Seal the joint between a motor's connector box and the power receptacle screwed on top of it, to IP65. Both faces are flat: the receptacle's is 41 mm square with 3 mm corner radii, the box's 40.4 mm. Measured from the centre, the box has a round opening 35 mm across for the leads, and four bare metal stops, 5.2 mm across at the root, on a square of 31.75 mm. The stops touch the receptacle's flange and hold the faces 0.8 mm apart; they also earth the box, so nothing may come between. A screw passes through each stop. The joint gets warm, up to about 90 °C, and may meet oil and splashed water. It is opened only for repair. One per motor, 10,000 motors a year.

The gap is fixed at 0.8 mm, so sheet of 1 mm is squeezed by a fifth: enough to seal, with the stops and not the rubber taking the screw force. Nitrile stands the oil and the warmth. A flat shape is die-cut from sheet without a mould.

The outline follows the receptacle's 41 mm flange and the opening follows the 35 mm bore, so all the land there is gets used. The four holes are 5.6 mm. That leaves 0.2 mm round each stop, and no rubber is caught on top of it, where it would spoil the earth contact. The narrowest land between a hole and the opening is then 22.45 − 2.8 − 17.5 = 2.15 mm, and 2.7 mm are clamped at the middle of each side. The pattern is symmetrical, so the gasket can't be fitted wrongly.

CAD program (CadQuery, mm):

```python
"""Receptacle gasket."""

import cadquery as cq

BOX = 41
BOX_R = 3
BOX_BORE = 35
BOX_HOLES = 31.75
RECEPTACLE_GASKET_T = 1
STOP_HOLE = 5.6


def square_pattern(side, x=0, y=0):
    return [(x + u * side / 2, y + v * side / 2) for u, v in ((1, 1), (-1, 1), (-1, -1), (1, -1))]


thickness = RECEPTACLE_GASKET_T

gasket = (
    cq.Workplane("XY")
    .box(BOX, BOX, thickness, centered=(True, True, False))
    .edges("|Z")
    .fillet(BOX_R)
    .faces(">Z")
    .workplane(origin=(0, 0, thickness))
    .hole(BOX_BORE)
    .pushPoints(square_pattern(BOX_HOLES))
    .hole(STOP_HOLE)
)

result = gasket
```
